Four suction cups sit in a row on a glass lifter, and the row needs an arm. A sleeve, 76.2 mm square and 110 mm long, carries the arm at its middle. It lies square across the arm's back and is welded there. Each cup hangs on a short square carrier, 80 mm long with a 54 mm opening, that slides on from the arm's end. A hand screw in the carrier's side locks it by a 7 mm point.

Working places are 160 and 480 mm either side of the middle. On one arm the screws come from the left, on the other from the right. If half of the vacuum is lost, only the two end cups of a row may be holding, with 2.0 kN each, square to the glass. Outdoor use, two arms per machine, 80 a year.

Stock tube does nearly all of this job. A 50.8 mm square tube slides in the 54 mm carriers with about 3 mm to spare, which the hand screw takes up. It is S355 with a 4.76 mm wall, sawn to 1,100 mm. The outermost carrier ends 520 mm from the middle, so 30 mm of arm stays beyond it.

With only the end cups holding, the arm bends most at the sleeve's edge, 38 mm from the middle and 442 mm from the cup: 2,000 × 442 / 11,000 mm³ = 80 MPa.

Each working place has a 7.5 mm hole for the screw's point. It is drilled through both side walls, so a carrier locks from either side. The holes lie at mid-height, where a pull square to the glass stresses the walls least. The ends are cut square and closed with plastic plugs.

The model, in CadQuery:

```python
"""Cross arm."""

import cadquery as cq

T5 = 4.76
TUBE_R = 2 * T5
ARM = 50.8
ARM_L = 1100
ARM_WALL = T5
DOG_D = 7
CUP_PITCH = 320
CUP_Y = [(1.5 - k) * CUP_PITCH for k in range(4)]


def tube(width, height, wall, length):
    """A hollow section; all those in stock have the same corner radius."""
    outer = cq.Workplane("XY").box(width, length, height).edges("|Y").fillet(TUBE_R)
    inner = (
        cq.Workplane("XY")
        .box(width - 2 * wall, length, height - 2 * wall)
        .edges("|Y")
        .fillet(TUBE_R - wall)
    )
    return outer.cut(inner)


bores = (
    cq.Workplane("YZ")
    .pushPoints([(y, 0) for y in CUP_Y])
    .circle((DOG_D + 0.5) / 2)
    .extrude(ARM, both=True)
)

result = tube(ARM, ARM, ARM_WALL, ARM_L).cut(bores)
```
